- Datum: spindle axis, door's outer face; depths are to the rear.
- Clamps the upper end of a handle's dish to a cabinet door from inside, and steadies the hub that carries the spindle.
- Door: 1.2 to 4 mm sheet, opening 37.5 x 37.5, corners R4.
- Hub: 23.6 across at the datum, tapering 0.6° a side, ending at depth 15.2.
- Dish's screw posts: x and y ±14.75, ending at depth 1. Screws 3.5 x 16, heads 6.6 across and 2.9 high; they need at least 8 mm in the posts.
- Latch cam: turns at depth 17.6 and must clear everything.
- Load: a pull on the lifted lever tilts the hub with up to 14 Nm.
- Inside the cabinet, -30 to 70 °C.
- 50,000 a year.

The posts end at depth 1, short of the thinnest door, so the screws always pull this plate against the sheet and never against the posts.

It is moulded in PA6-GF30. A 48 square seat overlaps the opening by about 5 a side, and the 50 square rim behind it is 1.5 thick. That alone would bow under the screws, so a 42 square frame brings the plate to 4.5 where they pull. Four slots core the frame out. On a 4 mm door the screws still go 8.5 into the posts.

A collar, 9 deep and 29 across, takes the tilt of the hub. Its bore starts at 23.8 and tapers with the hub, so the play stays between 0.2 and 0.3 on any of these doors, and a lead-in helps it on. On the 4 mm door the collar ends at depth 13, which leaves 4.6 to the cam.

CAD program (FreeCAD, mm):

```python
"""Rear plate.

The origin is where the spindle axis meets the seat, which lies on the door's inner face; -z runs to the rear.
"""

from math import radians, tan

import FreeCAD as App
import Part
from FreeCAD import Vector

DRAFT, FINE_DRAFT, WALL = 1, 0.6, 2.2
HUB_D = 23.6
POST_X = 14.75
PLATE_POSTS = [(sx * POST_X, sy * POST_X) for sy in (1, -1) for sx in (1, -1)]
FIX_HOLE = 4.2
PLATE, PLATE_T, PLATE_R = 50, 1.5, 4
SOLE, SOLE_T, FRAME, FRAME_T, POCKET, COLLAR_D, COLLAR_T = 48, 0.8, 42, 4.5, (15, 4), 29, 9

ORIGIN, Z_AXIS = Vector(0, 0, 0), Vector(0, 0, 1)


def lean(depth, angle=DRAFT):
    return depth * tan(radians(angle))


def front(z):
    return App.Placement(Vector(0, 0, z), App.Rotation())


def rear(z):
    """A placement that faces into the cabinet, y still up."""
    return App.Placement(Vector(0, 0, z), App.Rotation(Vector(0, 1, 0), 180))


def bar(width, length, depth, taper=DRAFT):
    """A bar along y with drafted long sides and upright ends."""
    base, top, y = width / 2, width / 2 - lean(depth, taper), -length / 2
    section = Part.makePolygon([
        Vector(-base, y, 0),
        Vector(base, y, 0),
        Vector(top, y, depth),
        Vector(-top, y, depth),
        Vector(-base, y, 0),
    ])
    return Part.Face(section).extrude(Vector(0, length, 0))


def slab(placement, size, radius, depth):
    """A drafted square slab with rounded corners."""
    straight = size - 2 * radius
    upright = bar(size, straight, depth)
    corner = Part.makeCone(
        radius, radius - lean(depth), depth, Vector(straight / 2, straight / 2, 0), Z_AXIS, 90
    )
    parts = [upright.rotated(ORIGIN, Z_AXIS, 90)]
    parts += [corner.rotated(ORIGIN, Z_AXIS, angle) for angle in (0, 90, 180, 270)]
    shape = upright.multiFuse(parts).removeSplitter()
    shape.Placement = placement
    return shape


def peg(placement, d, length, taper=DRAFT):
    """Drafted round boss or hole."""
    shape = Part.makeCone(d / 2, d / 2 - lean(length, taper), length)
    shape.Placement = placement
    return shape


rim_end = SOLE_T + PLATE_T

# the pockets widen towards the open end of the frame
length, width = POCKET
straight = length - width
end = Part.makeCone(
    width / 2, width / 2 + lean(FRAME_T), FRAME_T, Vector(0, straight / 2, 0), Z_AXIS, 180
)
pocket = bar(width, straight, FRAME_T, -DRAFT).multiFuse([end, end.rotated(ORIGIN, Z_AXIS, 180)])
pocket = pocket.removeSplitter()
pocket.Placement = rear(-rim_end)
pocket.translate(Vector(FRAME / 2 - WALL - width / 2, 0, 0))
pockets = [pocket.rotated(ORIGIN, Z_AXIS, angle) for angle in (0, 90, 180, 270)]
frame = slab(rear(-rim_end), FRAME, FRAME / 2 - POST_X, FRAME_T - rim_end).cut(pockets)

plate = slab(rear(-SOLE_T), PLATE, PLATE_R, PLATE_T).multiFuse([
    slab(front(-SOLE_T), SOLE, PLATE_R - 1, SOLE_T),
    frame,
    peg(rear(-rim_end), COLLAR_D, COLLAR_T - rim_end),
])
plate = plate.cut(peg(rear(0), HUB_D + 0.2, COLLAR_T, FINE_DRAFT))
plate = plate.cut(peg(rear(0), HUB_D + 1.2, 1, 30))
plate = plate.cut([
    Part.makeCylinder(FIX_HOLE / 2, COLLAR_T, Vector(x, y, -COLLAR_T)) for x, y in PLATE_POSTS
])

result = plate.removeSplitter()
Part.show(result)
```
